Each face of a puzzle cube turns on a pin fixed in the central hub. The pin also carries the spring load of that face. Heights are from the cube's middle, along the pin.

1. The hub is tapped M2 × 0.4 from 3.8 to 9.0 mm, and bored 2.6 mm from there to its end at 12 mm.
2. The face's centre block turns and slides on the pin, in a 2.7 mm bore between 12.8 and 20.6 mm.
3. An adjusting nut with a 2.7 mm bore is held down at 25.2 mm. It has a through slot 5.8 mm long, 2.9 mm wide in the middle and 1.4 mm at the ends. The pin's end must pass the slot, and hold the nut once it is twisted 60°.
4. A cover comes in to 26.4 mm.
5. The outward pull is up to 29 N.
6. The height must come right without gauging, and damp hands must not rust the pin.

The yearly need is 1.2 million.

The height has to come right by itself, so the 2.5 mm shank ends in a shoulder that seats in the hub at 9.0 mm. Below it are a 0.4 mm relief and 4.1 mm of M2 thread. At the thread's root, 1.51 mm across, 29 N gives 29/1.8 = 16 MPa.

The head is a flat bar with two ears, 5.6 mm long and 0.9 mm thick. It tapers from 2.7 mm wide in the middle to 1.2 mm at the tips, which leaves 0.1 mm all round in the nut's slot. Its top is at 26.1 mm, 0.3 mm short of the cover.

At over a million a year, cold heading from bolt steel wire beats turning. The head takes 9.8 mm³, or 2.0 mm of 2.5 mm wire, which is easily upset. The thread is rolled, and the axle is then hardened and nickel plated against rust.

The model, in FreeCAD:

```python
"""Axle."""

import FreeCAD as App
import Part
from FreeCAD import Vector

PLAY = 0.2  # between pieces that slide
SHOULDER_AT = 9
THREAD = 2
PITCH = 0.4
THREAD_L = 4.5
AXLE_D, EAR_AT, EAR_L, EAR_W, EAR_T = 2.5, 25.2, 5.6, 1.2, 0.9


def ears(play=0):
    """Corners of the axle's head, which tapers to two ears."""
    long, tip, wide = (EAR_L + play) / 2, (EAR_W + play) / 2, (AXLE_D + PLAY + play) / 2
    return [(long, -tip), (long, tip), (0, wide), (-long, tip), (-long, -tip), (0, -wide)]


thread = Part.makeCylinder(THREAD / 2, THREAD_L - PITCH, Vector(0, 0, SHOULDER_AT - THREAD_L))
neck = Part.makeCylinder((THREAD - 0.65 * PITCH) / 2, PITCH, Vector(0, 0, SHOULDER_AT - PITCH))
axle = Part.makeCylinder(AXLE_D / 2, EAR_AT - SHOULDER_AT, Vector(0, 0, SHOULDER_AT))

corners = [Vector(x, y, EAR_AT) for x, y in ears()]
head = Part.Face(Part.makePolygon(corners + corners[:1])).extrude(Vector(0, 0, EAR_T))
head.rotate(Vector(0, 0, 0), Vector(0, 0, 1), 45)

result = axle.multiFuse([thread, neck, head]).removeSplitter()
Part.show(result)
```
